- Covers the filter basket of a pool robot. Opened by wet fingers, without tools.
- Datum: hinge axis on the centre plane; mm ahead, above or below.
- Hinge: two 5 × 30 pins, lying in notches of two cheeks whose inner faces are there at x ±40.8.
- Opens 100°, then must rest on an upright wall 28 ahead, 11 to 41 below. Behind the hinge a sloping room reaches 30 back and 25 down.
- Front neighbour: a deck edge 251 ahead, with a tongue 171 wide there and 164 at its rear corners, that reaches back to 192 ahead.
- Side seams: 29 below at 206 ahead, 21 below at 106 ahead. Tail cover: 4 ahead in the middle, 18 ahead at x ±95, but for a notch 80.8 wide in its middle that reaches to 10.5 behind.
- Two spring catches, each on two 2.9 mm screws 8.6 apart, at x ±109, 198 ahead, 1 below.
- Basket cover: top 5.3 below, with a ridge to 15 above at 113 ahead. It must not float up.
- Sun, pool water; 30,000 a year.

The lid has to close flush, stop itself when open and hold the basket down, all without extra parts. It is a 2.5 mm ASA shell, from a mould of two halves with a side core for each pin bore of 5.2 mm.

Wet fingers need something to pull, so each front corner has a recess. A closed one would give them no hold: its floor and rear slope face upward, and the deck stands 0.4 mm from its front edge. So each floor has an opening 22 mm wide, from the front edge 20 mm back to the slope, through which a fingertip hooks under the skin. The mould's two halves shut on each other there, so it needs no further side core. Six ribs under the skin run rearward past the hinge and join a web behind it. That makes the stop arm: at 100° its foot meets the upright wall 20 to 25 mm below the pins.

Two feet hang at x ±70 and end 0.8 mm above the basket's cover, so it can rise no further than that. The hinge tongue is 80 mm wide and passes between the cheeks. Four short bosses take the catches' screws. A raised bead frames the front tongue.

The part in CadQuery (millimetres):

```python
"""Lid. The filter lid: a raised panel, two finger recesses and a bead round the blue arc, which is the trim on the deck's tongue. Six ribs run on past the hinge as its stop arm.
The origin is the robot's: the hinge axis lies at y = 156, z = 187; ahead is -y, and up is +z."""

import math
import cadquery as cq

AXLE_Y = 145
AXLE_Z = 70
WALL, SEAM, LEAST_DRAFT = 2.5, 0.4, 0.55
CORNER_R = 1.2
DECK_END = -95
RAIL_END = 118
LID_GAP = 2
HULL = [
    (-100, 0, 0, (152.5, 127), (150, 150.5), (141, 153), (122, 202), (91, 209), (86, 213), 221),
    (-50, 0, 0, (152.5, 127), (150, 153), (141, 155.5), (118, 202), (89, 209), (84, 213), 221),
    (0, 0, 0, (152.5, 127), (150, 157), (140, 159.5), (113, 202), (87, 208), (82, 212), 219.5),
    (50, 0, 0, (152.5, 127), (149, 162), (138, 164), (107, 201), (84, 205), (79, 208.5), 215),
    (100, 0, 0, (152.5, 126), (146, 167), (134, 170.5), (100, 198), (81, 200.5), (76, 203), 207.5),
    (AXLE_Y, 0, 0, (152.5, 124.5), (138, 157), (125, 167), (93, 190), (77, 193), (72, 194), 198),
    (AXLE_Y, AXLE_Z, 17, (152.5, 54.5), (134, 76), (121, 86), (89, 107), (75, 110.5), (70, 111.5), 115),
    (AXLE_Y, AXLE_Z, 36, (152.5, 54.5), (133, 66), (120, 73), (88, 88), (74, 90.5), (68, 91), 93),
    (AXLE_Y, AXLE_Z, 62, (152.5, 54.5), (132, 61), (120, 64), (88, 69), (74, 70), (68, 70.5), 72),
    (AXLE_Y, AXLE_Z, 95, (152.5, 54.5), (132, 57), (120, 58), (88, 61), (74, 62), (68, 62.5), 64),
]
LID_SEAM = [(-110, 154.8), (-50, 157.5), (0, 161.5), (50, 166), (100, 172.5), (130, 176)]  # (y, z)
LID_REAR = [(0, 152), (50, 148.5), (95, 138)]  # (x, y)
RECESS, RECESS_END = [(102, 225), (104, 204.5), (118, 195.5), (129, 179), (150, 177)], -69  # the lid's finger recess, (x, z)
HOLD_X, HOLD_W, HOLD_L = 117.5, 22, 20  # the opening in the recess's floor: its middle, width, and length from the lid's front edge
ROOF_Y, ROOF_Z, ROOF_R, PLATEAU_H = -95, 218, 540, 4.5
ARC_FRONT = (-65, -73)
ARC_REAR = (-39, -50)
ARC_X = 82
HINGE_Y = 156
HINGE_Z = 187
HINGE_X = 40
PIN_X = 15
PIN_D = 5
TONGUE_END = 161
LID_SWING = 100
LID_RIB_X = (-37.5, -22, -7.5, 7.5, 22, 37.5)
LID_FOOT_X = 70
CATCH_X = 109
CATCH_Y = -42
CATCH_Z = 186
CATCH_SCREWS = (-4.3, 4.3)
DUCT_Z = 176
HOOD_Z = DUCT_Z - 0.3
BAY_REAR = 126
STOP_Y = 127.7
BASKET_Y = 53
BASKET_WALL = 2
BASKET_Z1 = HOOD_Z + 2 * BASKET_WALL  # the top of the basket's rim, on which its cover lies
PILOT = {2.2: 1.7, 2.9: 2.2, 3.5: 2.7, 4.2: 3.3}  # cored holes for tapping screws


def lean(height, draft=1.0):
    return abs(height) * math.tan(math.radians(draft))


def polar(r, angle):
    return r * math.cos(math.radians(angle)), r * math.sin(math.radians(angle))


def both(x, y):
    return [(x, y), (-x, y)]


def block(x0, x1, y0, y1, z0, z1):
    return cq.Workplane(origin=(x0, y0, z0)).box(x1 - x0, y1 - y0, z1 - z0, centered=False)


def peg(at, d, z0, z1, draft=0.75):
    """A boss along z: d across at z0, narrowing toward z1 by its draft."""
    return cq.Solid.makeCone(d / 2, d / 2 - lean(z1 - z0, draft), abs(z1 - z0), cq.Vector(*at, z0), cq.Vector(0, 0, z1 - z0))


def oblong(length, width, r, z, at=(0, 0)):
    x, y = length / 2, width / 2
    corners = [cq.Vector(at[0] + dx, at[1] + dy, z) for dx, dy in ((-x, -y), (x, -y), (x, y), (-x, y))]
    wire = cq.Wire.makePolygon(corners, close=True)
    return wire.fillet2D(r, wire.Vertices()) if r else wire


def slab(at, length, width, r, z0, z1, draft=1.0):
    """A rib, wall or pocket with round corners: full size at z0, narrowing toward z1 by its draft."""
    less = math.copysign(lean(z1 - z0, draft), draft)
    return cq.Solid.makeLoft([oblong(length, width, r, z0, at), oblong(length - 2 * less, width - 2 * less, r and max(r - less, 0.3), z1, at)], True)


def blend(points, trims):
    """A closed outline through corners, each eased over its trim: a length, or under 1 a share of its two sides."""
    points, edges = [cq.Vector(p) for p in points], []

    def step(i, j):
        way = points[j % len(points)] - points[i]
        return points[i] + way * (trims[i] if trims[i] < 1 else trims[i] / way.Length)

    for i, corner in enumerate(points):
        if trims[i]:
            edges.append(cq.Edge.makeBezier([step(i, i - 1), corner, step(i, i + 1)]))
        edges.append(cq.Edge.makeLine(step(i, i + 1), step((i + 1) % len(points), i)))
    return cq.Wire.assembleEdges(edges)


def shifted(points, by):
    """The corners of a line that runs beside the given one, to its left."""
    corners, out = [cq.Vector(x, y, 0) for x, y in points], []
    ways = [(b - a).normalized() for a, b in zip(corners, corners[1:])]
    for i, corner in enumerate(corners):
        a, b = ways[max(i - 1, 0)], ways[min(i, len(ways) - 1)]
        moved = corner + cq.Vector(-(a + b).y, (a + b).x, 0) * (by / (1 + a.dot(b)))
        out.append((moved.x, moved.y))
    return out


def mirrored(half):
    """A whole outline from its half, which ends on the centre plane."""
    return [*half, *((-x, y) for x, y in half[-2::-1])]


def pilot(at, d, z0, z1):
    """The cored hole for a tapping screw that enters at z0, with its lead-in."""
    r, way = PILOT[d] / 2 + 0.05, math.copysign(1, z1 - z0)
    profile = [(0, z0), (r + 0.4, z0), (r, z0 + 0.4 * way), (r - lean(z1 - z0, LEAST_DRAFT), z1), (0, z1)]
    return cq.Workplane("XZ", origin=(*at, 0)).polyline(profile).close().revolve(360, (0, 0, 0), (0, 1, 0)).val()


def side_view(corners, half):
    """An outline of (y, z) drawn out to both sides."""
    return cq.Workplane("YZ", origin=(-half, 0, 0)).polyline(corners).close().extrude(2 * half).val()


def swept(rows, trims, depth):
    """A smooth body through symmetric sections on leaning planes. Its room runs past both ends and the underside."""
    table = []
    for y, z, angle, *corners, top in rows:
        shoulder = corners[-1][1]
        crown = (0, shoulder + (top - shoulder) / 0.6)
        half = [(corners[0][0] + 0.8, corners[0][1] - 30), *corners]
        line = shifted([*half, crown, *((-x, h) for x, h in half[::-1])], depth)
        line[0], line[-1] = ((x, h - depth) for x, h in (line[0], line[-1]))
        up, back = polar(1, angle)
        past = depth * ((not table) * -1 + (len(table) == len(rows) - 1)) / 2
        table.append([cq.Vector(x, y + h * back + past * up, z + h * up - past * back) for x, h in line])
    ways = [cq.Edge.makeSpline(list(column), parameters=[float(k) for k in range(len(rows))]) for column in zip(*table)]
    steps = 2 * (len(rows) - 1)
    eased = [0, *trims, 0.8, *trims[::-1], 0]
    return cq.Solid.makeLoft([blend([way.positionAt(k / 2, mode="parameter") for way in ways], eased) for k in range(steps + 1)])


def hull(depth):
    return swept(HULL, (0, 2, 0, 5, 2, 2), depth)


def under(seam, drop=0.0):
    """All that lies below a seam, given in side view."""
    line = shifted(seam, -drop)
    rest = [(300, line[-1][1]), (300, 0), (-300, 0), (-300, line[0][1])]
    return cq.Workplane("YZ", origin=(-200, 0, 0)).spline(line).polyline(rest, includeCurrent=True).close().extrude(400)


def roof(rise):
    """The ball of which the deck's top is a part."""
    return cq.Workplane(cq.Plane((0, ROOF_Y, ROOF_Z - ROOF_R), (0, 0, -1), (0, -1, 0))).sphere(ROOF_R + rise)


def arc_outline(front, grow, z):
    """The blue arc's rear edge, closed at y = front."""
    x, (middle, end) = ARC_X + grow, (y + grow for y in ARC_REAR)
    return blend([(x + 4, front, z), (x, end, z), (0, 2 * middle - end, z), (-x, end, z), (-x - 4, front, z)], (0, 17 + grow / 2, 0.7, 17 + grow / 2, 0))


def deck_plan(gap):
    """The deck seen from above, with the tongue that carries the blue arc."""
    arc = cq.Solid.extrudeLinear(arc_outline(DECK_END - 5, gap, 100), [], cq.Vector(0, 0, 150))
    return block(-200, 200, -250, DECK_END + gap, 100, 250).union(arc)


def tail_plan(gap):
    """The tail seen from above."""
    line = [(x, y + gap) for x, y in mirrored(LID_REAR[::-1])]
    side = [(131, RAIL_END + gap), (200, RAIL_END + gap), (200, 300)]
    rest = [*((-x, y) for x, y in side), *side[::-1]]
    return cq.Workplane(origin=(0, 0, 50)).spline(line).polyline(rest, includeCurrent=True).close().extrude(200)


def lid_body(depth):
    """The hull with a finger recess in each front corner."""
    floor = shifted(RECESS, -depth)
    ends = ((-110, 0), (RECESS_END - 6 + depth / 2, 0), (RECESS_END + depth, 7))
    recess = cq.Solid.makeLoft([blend([(x + 0.7 * out, y, z + 0.7 * out) for x, z in (*floor, (150, 225))], (0, 3, 9, 3, 0, 0)) for y, out in ends], True)
    return cq.Workplane(obj=hull(depth)).cut(recess).cut(recess.mirror("YZ"))


def skin_z(body, at):
    """The height of a body's top over a point."""
    line = cq.Edge.makeLine(cq.Vector(*at, 0), cq.Vector(*at, 300))
    return max(vertex.Z for vertex in line.intersect(body).Vertices())


def hung_boss(room, at, screw, z):
    """A screw boss that hangs from a shell's inside down to z, and its cored hole."""
    top, d = skin_z(room, at), 2 * screw + 0.4
    return peg(at, d + 2 * lean(top + 8 - z, 0.75), top + 8, z), pilot(at, screw, z, min(top - 1, z + 11 * PILOT[screw]))


def rib_roots(room, x, width, top, y0, y1):
    """The fillets along both sides of a rib that hangs from a shell's inside; it is width thick at the height top, and drafted from there."""
    reach, steps = 1.25 * CORNER_R, max(2, round((y1 - y0) / 10))

    def section(y):
        half = width / 2 - lean(top - skin_z(room, (x, y)), LEAST_DRAFT)

        def side(s):
            foot, toe = (x + s * (half + out) for out in (-0.15, reach))
            z, end = (skin_z(room, (at, y)) + 0.12 for at in (foot, toe))
            return [(foot, y, z - reach - 0.2), (foot, y, z), (toe, y, end), (toe, y, end + 0.5)][::s]

        return blend([*side(1), *side(-1)], (0, reach, 0, 0, 0, 0, reach, 0))

    return cq.Solid.makeLoft([section(y0 + (y1 - y0) * k / steps) for k in range(steps + 1)])


def stop_arm():
    """The arm behind the lid's hinge, in side view: its back, and the foot that meets the upright wall when the lid is open."""
    (c, s), opened = polar(1, LID_SWING), [(STOP_Y + lean(HOOD_Z - z) - HINGE_Y, z - HINGE_Z) for z in (162, 167)]
    foot = [(HINGE_Y + y * c - z * s, HINGE_Z + y * s + z * c) for y, z in opened]
    return [(TONGUE_END, HINGE_Z + 3), (TONGUE_END + 4, HINGE_Z - 3.5), (foot[0][0], foot[0][1] + 2.8)], foot


def catch_screws():
    return [(x, y + dy) for x, y in both(CATCH_X, CATCH_Y) for dy in CATCH_SCREWS]


def pin_bores(end):
    start = PIN_X - 0.1
    return [cq.Workplane("YZ", origin=(s * start, HINGE_Y, HINGE_Z)).circle((PIN_D + 0.2) / 2).extrude(s * (end - start)).val() for s in (1, -1)]


room = lid_body(WALL).val()
bosses = [hung_boss(room, at, 2.9, CATCH_Z) for at in catch_screws()]
tongue = block(-HINGE_X, HINGE_X, 100, TONGUE_END, 150, 250)
(back, foot), heel, knee = stop_arm(), (HINGE_Y - 4, HINGE_Z - 20), (BAY_REAR - 2, HINGE_Z - 3.5)
blades = [slab((x, HINGE_Y - 40), 2.9, 170, 0, 216, 155, LEAST_DRAFT) for x in LID_RIB_X]
ribs = [blade.intersect(side_view([(42, 216), knee, heel, foot[1], (foot[1][0], 216)], 50)) for blade in blades]
coves = [rib_roots(room, x, 2.9, 216, 66, HINGE_Y - 10) for x in LID_RIB_X] + [rib_roots(room, x, 2.6, 216, y - 12, y + 12) for x, y in both(LID_FOOT_X, BASKET_Y)]
ribs += [slab(at, 2.6, 26, 0, 216, BASKET_Z1 + BASKET_WALL + 0.8, 0.6) for at in both(LID_FOOT_X, BASKET_Y)]  # they keep the basket from floating up
arm = [blade.intersect(side_view([*back, *foot, heel, knee, (back[0][0] - 3, back[0][1])], 50)) for blade in blades]
span, elbow = slab((0, HINGE_Y), 2 * LID_RIB_X[-1], 80, 0, 216, 155, 0), (back[1][0] - 1.8, back[1][1] - 1.5)
arm.append(span.intersect(side_view([(back[0][0] - 2.4, back[0][1] + 1.4), *back, foot[0], elbow, (back[0][0] - 2.3, back[0][1] - 1.6)], 50)))
under_web = side_view([elbow, foot[0], (foot[0][0], 155), (elbow[0], 155)], 50)
arm += [span.intersect(rib_roots(under_web, x, 2.9, 216, elbow[0] + 0.5, foot[0][0] - 2.5)) for x in LID_RIB_X]

knuckle_w = (PIN_D + 4.9) / 2
barrel = (
    cq.Workplane("YZ", origin=(-HINGE_X, HINGE_Y, HINGE_Z))
    .circle(PIN_D / 2 + 2.2)
    .extrude(2 * HINGE_X)
    .polyline([(-knuckle_w + lean(9), 0), (knuckle_w - lean(9), 0), (knuckle_w, 9), (-knuckle_w, 9)])
    .close()
    .extrude(2 * HINGE_X)
)
knuckles = [barrel.intersect(slab(at, HINGE_X - PIN_X + 2, 20, 0, 200, 180, 0.6)).val() for at in both((HINGE_X + PIN_X) / 2 - 1.3, HINGE_Y)]

bead = (
    cq.Workplane(obj=cq.Solid.makeLoft([arc_outline(DECK_END - 5, grow, z) for grow, z in ((4.6, 204), (3.4, 225))], True))
    .intersect(slab((0, 0), 200, -2 * ARC_FRONT[1], 0, 204, 226, 10))
    .intersect(roof(PLATEAU_H + 1.4))
)

# room for the low corners to swing
swing = (
    cq.Workplane(origin=(0, DECK_END, 150))
    .polyline(mirrored([(0, -9), (145, -9), (145, 2.2), (106, 0), (0, 0)])[:-1])
    .close()
    .extrude(70)
)

lid = (
    lid_body(0)
    .cut(under(LID_SEAM, -SEAM / 2))
    .cut(tail_plan(-LID_GAP).cut(tongue))
    .union(bead)
    .cut(deck_plan(SEAM))
    .cut(swing)
    .cut(cq.Workplane(obj=room.cut(*ribs, *knuckles, *(boss for boss, _ in bosses))))
    .union(cq.Workplane().newObject(coves))
    .union(cq.Workplane().newObject(arm))
)
for bore in [cored for _, cored in bosses] + pin_bores(HINGE_X):
    lid = lid.cut(bore)
for at in both(HOLD_X, DECK_END + SEAM):
    lid = lid.cut(slab(at, HOLD_W, 2 * HOLD_L, 4, 210, 165, -LEAST_DRAFT))  # here a fingertip hooks under the skin

result = lid
```
